Front half of the body shell of a small walking toy robot, 30,000 a year. Datum: x from the middle, y up from the torso's floor, z back from the joint with the rear half.

- Rear half: sockets 4.8 mm across, 1.2 deep, at (±18.5, 61.7) and (±6.5, −22.2). Tapping screws, 2.3 mm, reach z −5.3.
- Arm hubs: 11.6 mm, turning along x at y 46.7, z 0; flanges end at x ±29.6. Rear entry ways stay open up to y 57; close them.
- Neck: 16 wide, reaching z −5.5, through the top at y 67.
- Crank bearings: 8.6 mm bosses along x at y −7.3, z −3.6. The legs' 22.4 mm hips circle that axis at 4 mm radius, outside x ±15. Above the hips the legs go on inside the shell, at x ±22 to ±30 up to y 37 and at x ±24.5 to ±27.5 from there up to y 62; keep that space free.
- Circuit board: 3.2 mm hole at (0, −2.8), front face at z −19.9.
- Chest plate: covers y 41 to the neck; 4.6 mm bosses at (±13.5, 55.5) end at z −13.5, screwed from inside.

The shell has to fit many neighbours and still leave a mould that opens straight along z. It is injection moulded in ABS with 1.5 mm walls, tough enough for children and good for tapping screws.

Everything that crosses the mould's direction lies at the joint: half bores of 11.8 mm for the hubs, the neck notch and the slots for the crank bearings. Pads at x ±29.8 leave the hub flanges 0.2 mm of play near the joint; the pads' draft takes this down to 0.1 mm at the flanges' front edge. Above each hub a tongue reaches up to 2.4 mm behind the joint and shuts the entry way.

Four 4.6 mm bosses stand 1.2 mm proud to enter the rear sockets, which lines up the halves. Their holes are 1.9 mm for the 2.3 mm screws. A tapered peg, 2.9 mm at its root, holds the board's lower end without a screw.

The chest plate's seat has a floor only above y 50.2; below that it is open. The floor openings for the hips have 3° on their inner edges, where steel shuts on steel; the edges of the arches slope 8° or more.

CAD program (build123d, mm):

```python
"""Torso front."""

from functools import cache
from math import atan2, copysign, cos, hypot, radians, sin, tan
from build123d import *

WALL = 1.5
DRAFT = 1.0
PIN_DRAFT = 0.6  # bosses, ribs and bores
SHUT_DRAFT = 3  # edges of openings, where steel shuts on steel
GROOVE_W = 0.6
PILOT_D = 1.9
CLEAR_D = 2.6
BOSS_D = 4.6
WELL_D = 5.2
CRANK_X = -3.6  # ahead of the torso's seam
SHOULDER_AT = (3.6, 54)  # back and up from the crankshaft
HUB_D = 11.6
TORSO_ABOVE_CRANK = 7.3
TORSO_H, BELT_Y, SIDE_DRAFT = 67, 8, 5.5
BELT_ROWS = [(0, 33.4, 0, (19.4, 26.6, 4), (16.2, 16.5, 4)), (BELT_Y, 33.5, 0, (20.3, 28.1, 4), (16.2, 16.5, 4))]
TORSO_ROWS = [
    (BELT_Y, 33.8, 0, (20.6, 28.4, 4), (16.5, 16.8, 4)),
    (20, 34, 0, (20.7, 28.4, 4), (16.5, 16.8, 4)),
    (32, 33.8, 0, (20.7, 28.4, 4.5), (16.5, 16.8, 4)),
    (41, 33.4, 0, (20.7, 28.4, 5.5), (16.5, 16.8, 4)),
    (48, 33, 8, (20, 27.4, 7), (16.5, 16.8, 4)),
    (54.5, 32.4, 18, (18.3, 24.6, 8), (16.5, 16.8, 4)),
    (60, 31.7, 30, (15.4, 20.4, 8), (16.5, 16.8, 4)),
    (63.8, 30.3, 48, (12.6, 16.2, 7), (16.3, 16.6, 4)),
    (66, 28, 68, (10.2, 12.6, 5.5), (15.6, 15.9, 4)),
    (TORSO_H, 24.5, 85, (8, 9, 4), (14.2, 14.5, 4)),
]
PELVIS_ROWS = [
    (-27, 10, -85, (4.4, 4.6, 2), (4.4, 4.6, 2)),
    (-26, 12.2, -62, (8.6, 9, 3), (8.6, 9, 3)),
    (-23, 13.7, -40, (13.4, 14.2, 3.2), (12.6, 12.9, 3.2)),
    (-18, 14.3, -20, (17.6, 18.7, 3.2), (15.2, 15.5, 3.2)),
    (-11, 14.4, -6, (20.2, 21.4, 3.2), (15.9, 16.2, 3.2)),
    (-4, 14.4, 0, (21.3, 22.6, 3.2), (15.9, 16.2, 3.2)),
    (1, 14.4, 0, (21.6, 22.9, 3.2), (15.9, 16.2, 3.2)),
]
PELVIS_SIDE_DRAFT = 1.5
PELVIS_PLATE_W, PELVIS_PLATES, PELVIS_PLATE_H = 21.4, [(-3, -11.2), (-11.9, -19.2), (-19.9, -25.5)], 0.5
ARCH_IN = 14.9
ARCHES = {-1: [(0, 10.4, 0), (13, 8.6, 13), (20.5, -3, 0)], 1: [(0, 10.4, 0), (7.5, 7, 10), (14, -3, 0)]}  # (depth, y, radius) of the openings for the hips
FLANK_LINES = {-1: [(0, 14.5, 0), (9, 14.5, 25), (21, 8.4, 0)], 1: [(0, 14.5, 0), (6, 14.5, 15), (17, 8.4, 0)]}  # the belt's line arches over the hips
FLANK_LINE_DEEP = 0.2
CHEST_LIP, CHEST_LIP_H = [(-25, 39.6, 2.5), (25, 39.6, 2.5), (31, 45.4, 0), (31, 46.6, 0), (-31, 46.6, 0), (-31, 45.4, 0)], 0.4
CHEST_WINDOW = [(-24.8, 41.2, 2.5), (24.8, 41.2, 2.5), (32.8, 46.2, 3), (37, 67.5, 10), (33, 73.5, 4), (-33, 73.5, 4), (-37, 67.5, 10), (-32.8, 46.2, 3)]
CHEST_LEVEL, CHEST_APEX = -24, (0, 44, 15)
CHEST_GAP = 0.4
CHEST_SCREWS, CHEST_SEAT_Z = [(-13.5, 55.5), (13.5, 55.5)], -13.5
CHEST_OPEN_Y, CHEST_BACK_Z = 50.2, -8.2  # the panel's seat has a floor above this height only
TORSO_SCREWS = [(-18.5, 61.7), (18.5, 61.7), (-6.5, -22.2), (6.5, -22.2)]
SPIGOT_H = 1.2  # the front bosses enter sockets in the back
BEARING_IN = 29.8  # inner face of the shoulder bearings
HUB_WAY_L, HUB_WAY_ANGLE = 5.8, 117  # length and slant of the ways by which the hubs slide into the back; a tongue of the front shuts each
NECK_W = 16
NECK_DEEP = 5.5
BOARD_Y, BOARD_Z = 26.2, -19.9  # its middle and its solder side in the torso
TAB_HOLE_AT = (0, -29)
TAB_HOLE_D = 3.2
RUN_FIT = 0.2
CASE_BOSS_D = 8.6


def polar(length, angle, start=(0, 0)):
    return start[0] + length * cos(radians(angle)), start[1] + length * sin(radians(angle))


SHOULDER_Y = SHOULDER_AT[1] - TORSO_ABOVE_CRANK


def slope(angle):
    return tan(radians(angle))


def rounded_path(corners, inset=0, closed=True):
    """Lines and arcs through corners (x, y, radius), moved to their left by inset."""
    points, runs = [Vector(c[0], c[1]) for c in corners], []
    for k, point in enumerate(points):
        a, b = (point - points[k - 1]).normalized(), (points[(k + 1) % len(points)] - point).normalized()
        if not closed and k in (0, len(points) - 1):
            a = b = a if k else b
        turn = atan2(a.cross(b).Z, a.dot(b))
        point = point + Vector(-a.Y - b.Y, a.X + b.X) * (inset / (1 + a.dot(b)))
        if corners[k][2]:
            r = max(corners[k][2] - inset * copysign(1, turn), 0.6)
            cut = r * tan(abs(turn) / 2)
            runs.append([point - a * cut, point + (b - a).normalized() * r * (1 / cos(turn / 2) - 1), point + b * cut])
        else:
            runs.append([point])
    with BuildLine() as path:
        for k, run in enumerate(runs):
            if len(run) == 3:
                ThreePointArc(*run)
            if closed or k < len(runs) - 1:
                Line(run[-1], runs[(k + 1) % len(runs)][0])
    return path.wire()


def outline(corners, inset=0):
    return Face(rounded_path(corners, inset))


def frame(x0, x1, y0, y1, r=0):
    (x0, x1), (y0, y1) = sorted((x0, x1)), sorted((y0, y1))
    return [(x0, y0, r), (x1, y0, r), (x1, y1, r), (x0, y1, r)]


def drafted(face, z0, z1, draft):
    """The face at z0, drawn to z1; it narrows on the way, or widens if the draft is negative."""
    with BuildPart() as block:
        extrude(face.moved(Pos(0, 0, z0)), abs(z1 - z0), dir=(0, 0, z1 - z0))
        if draft:
            sides = [f for f in block.faces() if abs(f.normal_at().Z) < 0.5]
            add(block.solid().draft(sides, Plane((0, 0, z0), z_dir=(0, 0, z1 - z0)), draft), mode=Mode.REPLACE)
    return block.solid()


def pad(corners, z0, z1, edge=0, inset=0, draft=DRAFT, tilt=0, tilt_y=0):
    """A drafted block from an outline at z0 to a top at z1 with a rounded edge. inset gives the room inside it; tilt lowers the top beyond tilt_y."""
    way = copysign(1, z1 - z0)
    face = Face(Wire.make_circle(corners[2] - inset)).moved(Pos(corners[0], corners[1])) if isinstance(corners, tuple) else outline(corners, inset)
    top = Plane((0, tilt_y, z1 - way * inset / cos(radians(tilt))), z_dir=(0, sin(radians(tilt)), way * cos(radians(tilt))))
    with BuildPart() as block:
        add(drafted(face, z0, z1 + way * (12 if tilt else -inset), draft))
        if tilt:
            split(bisect_by=top, keep=Keep.BOTTOM)
        if edge - inset > 0.2:
            fillet(block.faces().filter_by(top).sort_by(Axis(top.origin, top.z_dir))[-1].edges(), edge - inset)
    return block.solid()


def pin(at, d, z0, z1, draft=PIN_DRAFT):
    """A round boss or hole, d across at z0; it narrows toward z1, or widens if the draft is negative."""
    plane, length = Plane((at[0], at[1], z0), z_dir=(0, 0, z1 - z0)), abs(z1 - z0)
    return Solid.make_cone(d / 2, d / 2 - length * slope(draft), length, plane) if draft else Solid.make_cylinder(d / 2, length, plane)


def block(x0, x1, y0, y1, z0, z1):
    return Solid.make_box(abs(x1 - x0), abs(y1 - y0), abs(z1 - z0), Plane((min(x0, x1), min(y0, y1), min(z0, z1))))


def lead_in(at, d, z, way, size=0.3):
    """The chamfer at the mouth z of a hole that runs toward way."""
    return pin(at, d + 2 * size + 0.2, z - 0.1 * way, z + (size + 0.1) * way, 45)


def slot(at, angle, length, width):
    with BuildSketch() as shape:
        with Locations(at):
            SlotCenterToCenter(length, width, rotation=angle)
    return shape.face()


def bore(at, d, z0, z1, size=0.3):
    """A drafted hole, d across at its chamfered mouth z0."""
    way = copysign(1, z1 - z0)
    return pin(at, d, z0 - 0.1 * way, z1).fuse(lead_in(at, d, z0, way, size)).solid()


def pilots(places, z0, z1):
    """The holes that tapping screws cut their threads in, open at z0."""
    return [bore(at, PILOT_D, z0, z1, 0.25) for at in places]


def funnel(corners, level, apex, z0, z1, inset):
    """A window from z0 to z1 through an outline at that level. Its sides aim at the apex, so that they meet a curved skin nearly square."""
    sections = []
    for z in (z0, z1):
        k = (apex[2] - z) / (apex[2] - level)
        scaled = [(apex[0] + (x - apex[0]) * k, apex[1] + (y - apex[1]) * k, r * k) for x, y, r in corners]
        sections.append(rounded_path(scaled, inset).moved(Pos(0, 0, z)))
    return Solid.make_loft(sections, True)


def within(shape, *bounds):
    with BuildPart() as part:
        add(shape)
        for bound in bounds:
            add(bound, mode=Mode.INTERSECT)
    return part.part


def without(shape, *cuts):
    with BuildPart() as part:
        add(shape)
        for cut in cuts:
            add(cut, mode=Mode.SUBTRACT)
    return part.part


def half_space(side):
    return block(-90, 90, -110, 110, 0, side * 90)


def evened(rows, count=16):
    """Rows of numbers at even steps, on curves through the given ones that never overshoot."""
    steps = [hypot(b[0] - a[0], max(abs(v - u) for u, v in zip(a[1:4], b[1:4]))) for a, b in zip(rows, rows[1:])]
    rates = [[(v - u) / h for u, v in zip(a, b)] for a, b, h in zip(rows, rows[1:], steps)]
    slopes = [rates[0], *([2 * p * q / (p + q) if p * q > 0 else 0 for p, q in zip(a, b)] for a, b in zip(rates, rates[1:])), rates[-1]]
    out = []
    for i in range(count):
        s, k = i * sum(steps) / (count - 1), 0
        while k < len(steps) - 1 and s > steps[k]:
            s, k = s - steps[k], k + 1
        t, h = s / steps[k], steps[k]
        out.append([(1 + 2 * t) * (1 - t) ** 2 * a + t * (1 - t) ** 2 * h * p + t * t * (3 - 2 * t) * b + t * t * (t - 1) * h * q for a, b, p, q in zip(rows[k], rows[k + 1], slopes[k], slopes[k + 1])])
    return out


def trunk(rows, side, inset, side_draft=SIDE_DRAFT):
    """Half a body lofted upward through bowed sections; they tilt, so that top and underside have draft."""
    taper, sizes, sections = slope(side_draft if side < 0 else min(side_draft, 2)), [], []
    for y, half, lean, front, back in rows:
        (corner, middle, r), inward = front if side < 0 else back, inset * cos(radians(lean))
        tilt = slope(DRAFT) * (lean / 80 - (y == 0))
        sizes.append((y - inset * sin(radians(lean)), half - inward, corner - inward, middle - inward, max(r - inward / 2, 1), tilt))
    for y, half, corner, middle, r, tilt in evened(sizes) if len(rows) > 2 else sizes:
        x, run = half - corner * taper, min(1.3 * r, 0.7 * corner)
        flank = [(half - z * taper, z) for z in (-3, (corner - run - 3) / 2, corner - run, corner)]
        bowed = [(u, middle - (middle - corner) * ((u / x) ** 2 - 0.05)) for u in (x - 1.3 * r, (x - 1.3 * r) / 2.5)]
        poles = [(u, y - tilt * z, side * z) for u, z in [*flank, *bowed, *[(-u, z) for u, z in (flank + bowed)[::-1]]]]
        sections.append(Wire([Edge.make_bspline(poles, [0] * 3 + list(range(10)) + [9] * 3, 3), Edge.make_line(poles[-1], poles[0])]))
    return Solid.make_loft(sections, len(rows) == 2)


@cache
def torso_form(side, inset):
    with BuildPart() as form:
        add(trunk(TORSO_ROWS, side, inset))
        add(trunk(BELT_ROWS, side, inset))
        if inset:
            split(bisect_by=Plane((0, inset, 0), z_dir=(0, 1, -side * slope(DRAFT))))
        add(trunk([*PELVIS_ROWS[:-1], (PELVIS_ROWS[-1][0] + inset, *PELVIS_ROWS[-1][1:])], side, inset, PELVIS_SIDE_DRAFT))
    return form.part


def hip_openings(side):
    """The arches and the floor openings that the legs come through."""
    with BuildPart() as openings:
        with BuildSketch(Plane.YZ.offset(-40)):
            add(outline([(y, side * z, r) for z, y, r in [(-2, ARCHES[side][0][1] + 0.3, 0), *ARCHES[side][1:], (-2, -4.3, 0)]]))
        extrude(amount=80, dir=(1, 0, 0))
        add(pad(frame(-ARCH_IN, ARCH_IN, -9, 15), 0, side * 30, draft=-SHUT_DRAFT), mode=Mode.SUBTRACT)
        add(block(-ARCH_IN, ARCH_IN, -9, 15, 0, -side * 3), mode=Mode.SUBTRACT)
        add(pad(frame(-38, 38, -9, 15), -side * 3, side * 30, draft=SHUT_DRAFT), mode=Mode.INTERSECT)
    return openings.part


def flank_lines(side):
    path = [(y, side * z, r) for z, y, r in FLANK_LINES[side]]
    upper, lower = [rounded_path(path, way * GROOVE_W / 2, False) for way in (-1, 1)]
    with BuildPart() as lines:
        for way in (-1, 1):
            with BuildSketch(Plane.YZ.offset(way * 28)):
                add(Face(Wire([*upper.edges(), Edge.make_line(upper @ 1, lower @ 1), *lower.edges(), Edge.make_line(lower @ 0, upper @ 0)])))
            extrude(amount=10, dir=(way, 0, 0))
        add(trunk(TORSO_ROWS, side, FLANK_LINE_DEEP), mode=Mode.SUBTRACT)
    return lines.part


def along_x(y, z, d, x0, x1):
    return Solid.make_cylinder(d / 2, abs(x1 - x0), Plane((min(x0, x1), y, z), z_dir=(1, 0, 0)))


def hub_way(inset):
    """The back's halves of the shoulder bearings, with the slanted ways that the hubs come in by."""
    with BuildPart() as way:
        with BuildSketch(Plane.YZ):
            add(slot(polar(HUB_WAY_L / 2, 90 - HUB_WAY_ANGLE, (SHOULDER_Y, 0)), 90 - HUB_WAY_ANGLE, HUB_WAY_L, HUB_D + RUN_FIT - 2 * inset))
        extrude(amount=40, both=True)
        add(block(3 - BEARING_IN, BEARING_IN - 3, 0, TORSO_H, -20, 20), mode=Mode.SUBTRACT)
    return way.part


def seam_notches(side):
    """What both halves leave open at the seam: neck, shoulder bearings and the gear case's bosses."""
    y, r = -TORSO_ABOVE_CRANK, CASE_BOSS_D / 2 + 0.1
    notches = [pad(frame(-NECK_W / 2 - 0.15, NECK_W / 2 + 0.15, TORSO_H - 2.8, TORSO_H + 1), 0, side * (NECK_DEEP + 0.1), draft=SHUT_DRAFT), along_x(y, CRANK_X, 2 * r, -18, 18)]
    if side > 0:
        return [*notches, *hub_way(0).solids()]
    return [*notches, along_x(SHOULDER_Y, 0, HUB_D + RUN_FIT, -40, 40), pad(frame(-18, 18, y - r, y + r), CRANK_X, 0.5, draft=-SHUT_DRAFT)]


def shoulder_pads(side):
    """Thrust faces for the shoulder cranks' flanges, with a lead-in at the seam."""
    pads = [pad(frame(way * BEARING_IN, way * 36, SHOULDER_Y - 8.5, SHOULDER_Y + 11), 0, side * 22, draft=-PIN_DRAFT) for way in (-1, 1)]
    return without(Compound(pads), pad(frame(-BEARING_IN - 0.6, BEARING_IN + 0.6, SHOULDER_Y - 20, SHOULDER_Y + 20), 0, side * 1.5, draft=30))


def hub_tongues():
    """On the front: they shut the hubs' ways, and bear on the hubs from above."""
    with BuildPart() as tongues:
        add(within(hub_way(0.1), torso_form(1, 0), pad(frame(-40, 40, SHOULDER_Y + (HUB_D + RUN_FIT) / 2, TORSO_H), 0, 2.4)))
        add(pad(frame(-BEARING_IN - 0.6, BEARING_IN + 0.6, 0, TORSO_H), 0, 3, draft=-SHUT_DRAFT), mode=Mode.SUBTRACT)
    return tongues.part


def chest_window(inset):
    return funnel(CHEST_WINDOW, CHEST_LEVEL, CHEST_APEX, CHEST_BACK_Z, -31, inset)


def upper_chest():
    return pad(frame(-50, 50, CHEST_OPEN_Y, 90), 0, -35, draft=SHUT_DRAFT)


def chest_opening():
    return without(chest_window(-CHEST_GAP), upper_chest())


def chest_recess(inset):
    """The seat of the chest panel, with the wells for its bosses; a larger one for an inset."""
    with BuildPart() as recess:
        add(without(within(chest_window(-CHEST_GAP - inset), upper_chest()), trunk(TORSO_ROWS, -1, WALL - 0.1 + inset)))
        add([pin(at, WELL_D + 2 * inset, CHEST_SEAT_Z + inset, -29, -PIN_DRAFT) for at in CHEST_SCREWS])
    return recess.part


def board_at(at):
    return at[0], BOARD_Y + at[1]


@cache
def make_torso_front():
    mid_wall = torso_form(-1, WALL / 2)
    with BuildPart() as inside:
        add(shoulder_pads(-1))
        add([pin(at, BOSS_D, SPIGOT_H, -30, -PIN_DRAFT) for at in TORSO_SCREWS])
        add(pin(board_at(TAB_HOLE_AT), TAB_HOLE_D + 2, BOARD_Z, -30, -DRAFT))
        add(pin(board_at(TAB_HOLE_AT), TAB_HOLE_D - 0.3, BOARD_Z, BOARD_Z + 3, 12))
        add(mid_wall, mode=Mode.INTERSECT)
    with BuildPart() as shell:
        add(torso_form(-1, 0))
        plates = [pad(frame(-PELVIS_PLATE_W / 2, PELVIS_PLATE_W / 2, *ys), -5, -30, draft=PIN_DRAFT) for ys in PELVIS_PLATES]
        add(within(trunk(PELVIS_ROWS, -1, -PELVIS_PLATE_H, PELVIS_SIDE_DRAFT), plates))
        add(within(trunk(TORSO_ROWS, -1, -CHEST_LIP_H), pad(CHEST_LIP, -12, -32)))
        add(flank_lines(-1), mode=Mode.SUBTRACT)
        add(without(torso_form(-1, WALL), chest_recess(WALL)), mode=Mode.SUBTRACT)
        add(half_space(1), mode=Mode.SUBTRACT)
        add([inside.part, hub_tongues()])
        add(chest_recess(0), mode=Mode.SUBTRACT)
        add([chest_opening(), hip_openings(-1), *seam_notches(-1)], mode=Mode.SUBTRACT)
        add([*[pin(at, CLEAR_D, CHEST_SEAT_Z - 1, CHEST_SEAT_Z + 3, 0) for at in CHEST_SCREWS], *pilots(TORSO_SCREWS, SPIGOT_H, -11.5)], mode=Mode.SUBTRACT)
    return shell.part


result = make_torso_front()
```
